Design the piece that holds a stepper motor on the end of a linear axis, 1,600 a year. The motor has a NEMA 23 face: 56.4 mm square, a pilot 38.1 mm across and 1.6 mm high, four holes on a 47.14 mm square through a 5 mm flange, and a 6.35 mm shaft. That shaft must lie in line with a screw 48 mm above the underside of the axis's base bar. The bar's end face, 40 x 20 mm, has two M4 threads 10 mm up and 10 mm off centre, and two 4.02 mm dowel holes, 5.5 mm deep, 17.1 mm up and off centre. A coupling on the shaft ends 9.5 mm from the motor's face. The motor weighs 0.7 kg and turns with up to 0.93 N m.

Alignment of shaft and screw decides this part, so the pilot seat and the dowels sit in one milled plate of 6061-T6. The seat is 38.2 mm across and 2 mm deep, enough for the 1.6 mm pilot, with a 14 mm hole for the shaft.

The plate is 8 mm thick, which keeps 1.5 mm from the coupling. M4 x 12 screws through the motor's flange find 7 mm of thread in it, so no nuts are needed. It is 57 mm wide and 76.5 mm high, just covering the motor's face.

The two screws into the bar are counterbored from the motor's side. Their heads lie below the motor's lower edge, which is 19.8 mm up, so the plate comes off with the motor still on it. The seat and screw holes are cut from one side. For the dowel holes on the other, the shaft hole is probed as the zero.

CAD program (FreeCAD, mm):

```python
"""Motor plate. The motor's face lies on y = 0."""

import math

import FreeCAD as App
import Part
from FreeCAD import Vector

SCREW_HEIGHT = 48  # above the profile's underside
EDGE = 0.5  # chamfer on milled edges and the pilot seat
M4, M4_HOLE, M4_SINK = (4, 0.7), 4.5, 7.5
SINK_DEPTH = 4.2  # for M4 socket heads
DOWEL_TIGHT = 3.98
DOWEL_DRILL = 3.8
DOWEL_DEPTH, DOWEL_ROOM = 5.5, 0.6  # of a blind hole; drilled that much deeper
PROFILE_W = 40
PROFILE_H = 20
SLOT_PITCH = 20
PROFILE_WALL = 1.4
CORNER_HOLE = 3
END_R = 2
MOTOR_PLATE_W, MOTOR_PLATE_T = 57, 8
SHAFT_HOLE = 14
PILOT_SEAT_D, PILOT_SEAT_DEPTH = 38.2, 2  # NEMA 23 pilot
MOTOR_HOLES = 47.14
DOWN = Vector(0, 0, -1)
SIDES = (-1, 1)
SLOTS = [s * SLOT_PITCH / 2 for s in SIDES]
PORTS = [(x, PROFILE_H / 2) for x in SLOTS]
MOTOR_SCREWS = [(a * MOTOR_HOLES / 2, b * MOTOR_HOLES / 2) for a in SIDES for b in SIDES]
CORNER_IN = PROFILE_WALL + CORNER_HOLE / 2
PLATE_DOWELS = [(s * (PROFILE_W / 2 - CORNER_IN), PROFILE_H - CORNER_IN) for s in SIDES]  # in the bar's two upper corners


def facing(direction, *points):
    """Places on a face that looks in that direction."""
    turn = App.Rotation(Vector(0, 0, 1), Vector(*direction))
    return [App.Placement(Vector(*point), turn) for point in points]


def drill(shape, tool, places):
    """Cuts the tool from the shape at each place."""
    return shape.cut([tool.transformed(place.toMatrix()) for place in places])


def stepped_hole(wide, wide_depth, narrow, depth):
    """Two coaxial bores, downward from the origin."""
    upper = Part.makeCylinder(wide / 2, wide_depth, Vector(), DOWN)
    lower = Part.makeCylinder(narrow / 2, depth, Vector(), DOWN)
    return upper.fuse(lower).removeSplitter()


def dowel_hole(diameter):
    """The room of a blind reamed hole, downward from the origin."""
    return stepped_hole(diameter, DOWEL_DEPTH, DOWEL_DRILL, DOWEL_DEPTH + DOWEL_ROOM)


def upright_outline(width, height, radius):
    """Square at the foot, rounded at the top."""
    side = width / 2
    inset = radius * (1 - math.sqrt(0.5))  # of the middle of a corner's arc
    foot_left, foot_right = Vector(-side, 0, 0), Vector(side, 0, 0)
    right, top_right = Vector(side, 0, height - radius), Vector(side - radius, 0, height)
    left, top_left = Vector(-side, 0, height - radius), Vector(-side + radius, 0, height)
    curves = [
        Part.LineSegment(foot_left, foot_right),
        Part.LineSegment(foot_right, right),
        Part.Arc(right, Vector(side - inset, 0, height - inset), top_right),
        Part.LineSegment(top_right, top_left),
        Part.Arc(top_left, Vector(-side + inset, 0, height - inset), left),
        Part.LineSegment(left, foot_left),
    ]
    return Part.Face(Part.Wire([curve.toShape() for curve in curves]))


outline = upright_outline(MOTOR_PLATE_W, SCREW_HEIGHT + MOTOR_PLATE_W / 2, END_R)
plate = outline.extrude(Vector(0, -MOTOR_PLATE_T, 0))
plate = plate.makeChamfer(EDGE, [e for e in plate.Edges if e.BoundBox.YLength < 0.01])

pilot = stepped_hole(PILOT_SEAT_D, PILOT_SEAT_DEPTH, SHAFT_HOLE, MOTOR_PLATE_T)
plate = drill(plate, pilot, facing((0, 1, 0), (0, 0, SCREW_HEIGHT)))
seat_rim = [
    e for e in plate.Edges
    if isinstance(e.Curve, Part.Circle) and e.Curve.Radius > SHAFT_HOLE and abs(e.Curve.Center.y) < 0.01
]
plate = plate.makeChamfer(EDGE, seat_rim)

motor_hole = Part.makeCylinder(M4[0] / 2, MOTOR_PLATE_T, Vector(), DOWN)
plate = drill(plate, motor_hole, facing((0, 1, 0), *[(x, 0, SCREW_HEIGHT + z) for x, z in MOTOR_SCREWS]))  # NEMA 23

port_hole = stepped_hole(M4_SINK, SINK_DEPTH, M4_HOLE, MOTOR_PLATE_T)
plate = drill(plate, port_hole, facing((0, 1, 0), *[(x, 0, z) for x, z in PORTS]))

plate = drill(plate, dowel_hole(DOWEL_TIGHT), facing((0, -1, 0), *[(x, -MOTOR_PLATE_T, z) for x, z in PLATE_DOWELS]))

result = plate
Part.show(result)
```
